- Carries a solenoid's winding and guides the plunger that kicks a ball.
- Datum: rear face of the front bracket, on the coil's axis.
- Two brackets, 8 thick and 46 apart, each with a 16 mm bore.
- Plunger: 12.9 mm, sliding right through.
- Winding: 434 turns of 0.6 mm wire in seven layers, 40 long, at 200 V. Both ends go to press-in solder pins (1.3 hole) near the front.
- A second coil lies parallel, 25 mm away.
- A return spring, 15.3 across, stands in the rear bracket's bore and needs all but 2 mm of its depth.
- A 2 mm pin stands 2.5 out of the front bracket, 10.2 off the axis, to stop rotation.
- Off-centre hits press the plunger on each end with about 410 N for under a millisecond.
- Up to 88 J a kick goes into 68 g of copper. The next full charge takes 7 s.
- 32 a year.

The bobbin is insulator and plain bearing at once, and acetal does both. A single kick is harmless: 88 J warms 68 g of copper by about 3.4 K. Kicks in a row add up, though. At one every 7 s, 20 of them bring 68 K in 2.3 minutes, and acetal should stay under about 90 °C. The winding's outside, some 30 cm², sheds only about 0.03 W/K, so at 50 K over the air it gets rid of 1.5 W, or one full kick a minute. The kicker's controller must therefore allow at most 15 full kicks in a row from cold, and then one a minute. At this number it is turned, with the holes milled afterwards.

The bore is 13 mm, 0.1 over the plunger. Spigots of 15.95 mm fill the brackets' bores, so metal backs the plastic where the plunger presses hardest. The front one is 8 long. The rear one is only 2, to leave room for the spring.

The barrel is 15.6 mm, a wall of 1.3. Flanges of 24.6 leave 0.4 to the neighbouring coil. The rear flange is 1.5 thick. The front one is 4.5, as it holds the two solder pins and the hole for the locking pin. The solder pins sit only 2.9 deep, and acetal melts at about 170 °C: hold each pin in a heat-sink clip beside the flange while soldering, or it works loose.

A slot 2 wide and 0.9 deep in the front flange lets the start wire climb past the outer layers without touching them.

The model, in build123d:

```python
"""Bobbin. The thick front flange has the terminals and the start wire's slot at +x, and the key's hole opposite."""

from build123d import *

DRILL_POINT = 0.3  # of a 118 degree drill, in diameters
LEAD_IN = 0.3
SLIP = 0.05
BRACKET_T = 8
BRACKET_BORE = 16
COIL_L = 46
FLANGE_D = 24.6
FLANGE_T = (4.5, 1.5)
BARREL_D = 15.6
SPIGOT_L = (BRACKET_T, 2)
WIRE_SLOT = (2, 0.9)  # width and depth: the start wire climbs in it past the layers; the end wire returns along the side, under the wrap
TAG, TAG_ROOT, TAGS = (1.3, 10), 9, [(-3, 3), (3, 3)]  # solder pins in the front flange, where wire and lead meet: hole and length
KEY, KEY_R, KEY_OUT = (2, 6), 10.2, 2.5  # a grooved pin in the bracket keeps each bobbin from turning
PLUNGER_BORE = 13
DOWN = (Align.CENTER, Align.CENTER, Align.MAX)


def bore(d, depth, lead_in=0):
    Cylinder(d / 2, depth, align=DOWN, mode=Mode.SUBTRACT)
    if lead_in:
        Cone(d / 2, d / 2 + lead_in, lead_in, align=DOWN, mode=Mode.SUBTRACT)


def drilled(d, depth):
    bore(d, depth)
    with Locations((0, 0, -depth)):
        Cone(0, d / 2, DRILL_POINT * d, align=DOWN, mode=Mode.SUBTRACT)


def outline(corners, plane=Plane.XY):
    """A closed sketch through corners (x, y) or (x, y, radius)."""
    with BuildSketch(plane) as sketch:
        Polygon(*[c[:2] for c in corners], align=None)
        for x, y, radius in (c for c in corners if len(c) == 3):
            fillet(sketch.vertices().sort_by_distance((x, y, 0))[0], radius)
    return sketch.sketch


def spun(profile):
    """Revolves a profile of (diameter, z) about z."""
    revolve(outline([(d / 2, *rest) for d, *rest in profile], Plane.XZ), Axis.Z)


def step(d, z0, z1, start=0, end=0):
    """The outside of one diameter, with a chamfer at either end."""
    return [(d - 2 * start, z0)] * bool(start) + [(d, z0 + start), (d, z1 - end)] + [(d - 2 * end, z1)] * bool(end)


def bobbin_profile():
    spigot, start, end = BRACKET_BORE - SLIP, FLANGE_T[0], COIL_L - FLANGE_T[1]
    return [*step(spigot, -SPIGOT_L[0], 0), *step(FLANGE_D, 0, start), *step(BARREL_D, start, end),
            *step(FLANGE_D, end, COIL_L), *step(spigot, COIL_L, COIL_L + SPIGOT_L[1], 0, LEAD_IN)]


OVER = Rot(180, 0, 0)
TO_LEFT = Rot(0, 90, 0)

(slot, deep), rim = WIRE_SLOT, FLANGE_D / 2
with BuildPart() as part:
    spun([(PLUNGER_BORE, -SPIGOT_L[0]), *bobbin_profile(), (PLUNGER_BORE, COIL_L + SPIGOT_L[1])])
    with Locations(Pos(rim, 0, FLANGE_T[0] - deep + slot / 2) * TO_LEFT):
        bore(slot, rim - BARREL_D / 2)
    with Locations(*[Pos(rim, *p) * TO_LEFT for p in TAGS]):
        drilled(TAG[0], rim - TAG_ROOT)
    with Locations(Pos(-KEY_R, 0) * OVER):
        drilled(KEY[0] + 0.1, KEY_OUT + 0.5)

result = part.part
```
